Each guide roller in our lifting mast needs something at the end of its stub that takes the side load against the rail and keeps the roller on. There are eight in a truck, so 800 a year.

Measure along the stub from a plane behind the roller. The stub is 30 mm in diameter and ends at 26.5 mm with an M6 thread. The roller's inner ring ends at 30.5 mm, and a 0.5 mm shim lies on it. The rail's web, plain greased steel, is at 35 mm. The roller's outer ring turns round all this with a 50.5 mm bore and reaches to 33.5 mm.

A pallet stowed 50 mm off centre presses a pad with about 2 kN while it slides at 70 mm/s. Play to the web should be about a quarter of a millimetre when new. It's dusty in there, and grease comes round rarely.

Sliding on greased steel with little care calls for phosphor bronze, turned from bar. The flange is 42 mm across, which stays 4 mm clear of the turning outer ring. Less chamfer and screw recess it bears on about 1040 mm², so 2 kN gives 2 MPa, which is mild at 70 mm/s.

A boss of 29.92 mm enters the inner ring's bore and centres the pad. It ends 0.5 mm short of the stub, so the screw clamps the flange on shim and ring and not on the stub. The face stands at 34.75 mm, which leaves 0.25 mm to the web; the shim corrects for the rail as rolled.

The M6 countersunk head lies 1.5 mm below the face. The pad may wear by 1.25 mm before the roller's rim reaches the web, so the rim touches before the screw can score the rail.

CAD program (CadQuery, mm):

```python
"""Thrust pad. Takes the side load on the rail's web and keeps the roller on its stub."""

import cadquery as cq

CLEAR = {3: 3.4, 4: 4.5, 5: 5.5, 6: 6.6, 8: 9, 10: 11, 12: 13.5, 16: 17.5}  # ISO 273 medium
RUN = 0.08
RACE_W = 25
ROLLER_GAP = 35
STUB_D = 30
STUB_SHOULDER = 5.5
STUB_SHOULDER_D = 42
PAD_PLAY, PAD_SHIM, PAD_BOSS, PAD_WEAR = 0.25, 0.5, 3.5, 1.5

RACE_END = STUB_SHOULDER + RACE_W
PAD_FACE, PAD_SINK = ROLLER_GAP - PAD_PLAY, 2.24 * 6 + 2 * PAD_WEAR

r, big, seat = (STUB_D - RUN) / 2, STUB_SHOULDER_D / 2, RACE_END + PAD_SHIM

# half section (r, z), with the 0.5 chamfer on the boss and the 1 mm chamfer on the rim
pad = (
    cq.Workplane("XZ")
    .polyline([
        (CLEAR[6] / 2, RACE_END - PAD_BOSS),
        (r - 0.5, RACE_END - PAD_BOSS),
        (r, RACE_END - PAD_BOSS + 0.5),
        (r, seat),
        (big, seat),
        (big, PAD_FACE - 1),
        (big - 1, PAD_FACE),
        (PAD_SINK / 2, PAD_FACE),
        (CLEAR[6] / 2, PAD_FACE - (PAD_SINK - CLEAR[6]) / 2),
    ])
    .close()
    .revolve(360, (0, 0, 0), (0, 1, 0))
)

result = pad
```
